Cameras in the hall track our quadcopter by four reflective balls. Each ball needs a small foot that stands it off the airframe, and one design should serve all four places.

The ball is 14 mm across with a flat underneath, 5.7 mm wide and 6.4 mm below its centre. An M3 thread, 8 deep, runs up from that flat. The ball's centre has to be 12 mm above the surface it stands on. Two of the places are on a flat plastic bar 16 mm wide; the other two are on the tops of lattice arms about 30 mm wide, where no hole may be drilled. Feet get moved now and then and must come off without harm to the airframe.

The ball weighs 1.5 g, and the only real load is a brush of the hand. Keep the foot dark and dull, so that the cameras see only the ball. Count on eight a year.

With no holes allowed, the foot sticks on by double-sided tape, so it wants as wide a sole as the bar gives: 16 mm. Less the screw's countersink, that is about 165 mm² of tape; on the lattice arms less of it touches.

The height follows from the ball: 12 - 6.4 = 5.6 mm from the airframe to the ball's flat. The tape is 0.2 mm thick and takes its share of that, so the foot is 5.4 mm high: a foot of the full 5.6 mm would put the ball's centre at 12.2 mm. An M3 x 12 countersunk screw comes up from below, and its head sinks into a 6.8 mm cone so that the sole stays flat. It enters the ball by 6.6 of its 8 mm.

From a flange 2 mm thick the foot narrows in a cone to a 7 mm neck. That covers the ball's flat, keeps 1.8 mm of wall round the 3.4 mm bore and hides little of the ball from low cameras.

Black PETG, printed on the flange, suits eight small round pieces a year, and the cone needs no supports. But it prints glossy, and a gloss can throw light back at the cameras: so the foot is sanded lightly, for the paint to hold, and gets a coat of matt black, with the sole left bare for the tape.

The part in build123d (millimetres):

```python
"""Marker base."""

from build123d import *

CLEAR = {2: 2.4, 2.2: 2.6, 2.5: 2.9, 3: 3.4, 6.35: 6.8}  # clearance holes
MARKER_BASE_D = 16
MARKER_NECK_D = 7
MARKER_BASE_H = 5.4  # the tape under the sole adds 0.2
MARKER_FLANGE = 2
MARKER_SINK = 6.8


def outline(points):
    """A closed polygon, as a face that looks up."""
    area = sum(a[0] * b[1] - b[0] * a[1] for a, b in zip(points, [*points[1:], points[0]]))
    return Face(Wire.make_polygon([(x, y, 0) for x, y in (points if area > 0 else points[::-1])]))


sink, bore = MARKER_SINK / 2, CLEAR[3] / 2
with BuildPart() as base:
    with BuildSketch(Plane.XZ):
        add(outline([(sink, 0), (MARKER_BASE_D / 2, 0), (MARKER_BASE_D / 2, MARKER_FLANGE), (MARKER_NECK_D / 2, MARKER_BASE_H), (bore, MARKER_BASE_H), (bore, sink - bore)]))
    revolve(axis=Axis.Z)

result = base.part  # painted matt black, but for the sole
```
